- Holds the rear end of a small electric motor on a toy car's deck, and keeps the motor from turning.
- Datum: deck's top face, directly below the motor's axis.
- Motor: axis 7.7 mm up. Its end has a boss 10 mm across and 2.3 mm long, with a flat 4 mm below the axis.
- Deck: 2 mm thick, with a slot 14.2 × 2.2 mm centred below the axis and running across it. A 2.5 mm round hole in the slot's middle lets the screw through. A 2.3 mm tapping screw comes from below and reaches 3 mm above the deck's underside.
- A battery holder begins 11 mm to one side of the axis.
- Torque: 3.5 mN m when the motor stalls, in either direction.
- Fitted by a child, by hand. 20,000 a year.

The boss already has a flat, so a matching hole can take the torque without a strap or glue. The flat is 6 mm wide. At stall its edge presses with 3.5/3 = 1.2 N, which bare wood bears. A laser cuts the D-shaped hole and the outline together from 2 mm plywood.

The hole is 0.05 mm larger than the boss all round, so the clip slips on by hand with little rocking. The clip is 20.5 mm wide, which leaves about 0.7 mm to the battery holder, and 16.2 mm high, with 3.4 mm of wood above the hole. Its upper corners are cut off by 4 mm.

Below is a 14 mm tab with a 1.6 mm split. The screw cuts into the split and spreads the tab in the slot. The tab stops 0.25 mm short of the deck's underside, so the head clamps the deck. The split ends 1.5 mm above the deck, leaving 2.1 mm of wood under the flat.

The model, in FreeCAD:

```python
"""Cap clip. Its flatted hole takes the boss of the 130 motor's end cap and bears the motor's torque."""

import math

import FreeCAD as App
import Part
from FreeCAD import Vector

PLY = 2
TAB_SHORT = 0.25  # a tab ends this far below the face, so that the screw's head clamps the plate
SPLIT_W, SPLIT_R = 1.6, 0.6  # the split is the screw's pilot
DECK_Z = 20  # height of the deck's underside above the floor
DECK_TOP = DECK_Z + PLY
CLIP_W, CLIP_CHAMFER = 20.5, 4
CLIP_TAB = 14
CAP_CLIP_H = 16.2
CLIP_PLAY = 0.1
SHORT_SCREW = 3
TIP_ROOM = 0.5  # between a screw's end and the bottom of its split
MOTOR_FLATS = 15.4
MOTOR_Z = DECK_TOP + MOTOR_FLATS / 2
CAP_BOSS_D = 10
CAP_BOSS_FLAT = 4


def split_tab(length, screw):
    """A tab that stands on y = 0, and the split that is taken out of it for a screw of this length."""
    high = PLY - TAB_SHORT
    tab = Part.makeBox(length, high, PLY, Vector(-length / 2, 0, 0))
    deep = screw + TIP_ROOM
    gap = Part.makeBox(SPLIT_W, deep, PLY, Vector(-SPLIT_W / 2, PLY - deep, 0))
    corners = [
        e for e in gap.Edges
        if abs(e.CenterOfMass.z - PLY / 2) < 0.01 and e.CenterOfMass.y < PLY - deep + 0.01
    ]
    return tab, gap.makeFillet(SPLIT_R, corners)


def clip_plate(height):
    """A motor clip that stands on y = 0, with its split tab below."""
    tab, split = split_tab(CLIP_TAB, SHORT_SCREW)
    x = CLIP_W / 2
    outline = Part.makePolygon([
        Vector(-x, 0, 0),
        Vector(x, 0, 0),
        Vector(x, height - CLIP_CHAMFER, 0),
        Vector(x - CLIP_CHAMFER, height, 0),
        Vector(-x + CLIP_CHAMFER, height, 0),
        Vector(-x, height - CLIP_CHAMFER, 0),
        Vector(-x, 0, 0),
    ])
    plate = Part.Face(outline).extrude(Vector(0, 0, PLY))
    plate = plate.fuse(tab.rotated(Vector(0, 0, 0), Vector(0, 0, 1), 180))
    plate = plate.cut(split.rotated(Vector(0, 0, 0), Vector(0, 0, 1), 180))
    return plate.removeSplitter()


def cap_boss(play):
    r = CAP_BOSS_D / 2 + play
    y = -CAP_BOSS_FLAT - play
    x = math.sqrt(r**2 - y**2)
    left, right = Vector(-x, y, 0), Vector(x, y, 0)
    outline = Part.Wire([
        Part.Arc(right, Vector(0, r, 0), left).toShape(),
        Part.LineSegment(left, right).toShape(),
    ])
    return Part.Face(outline).extrude(Vector(0, 0, PLY))


boss = cap_boss(CLIP_PLAY / 2).translated(Vector(0, MOTOR_Z - DECK_TOP, 0))
clip = clip_plate(CAP_CLIP_H).cut(boss)

result = clip
Part.show(result)
```
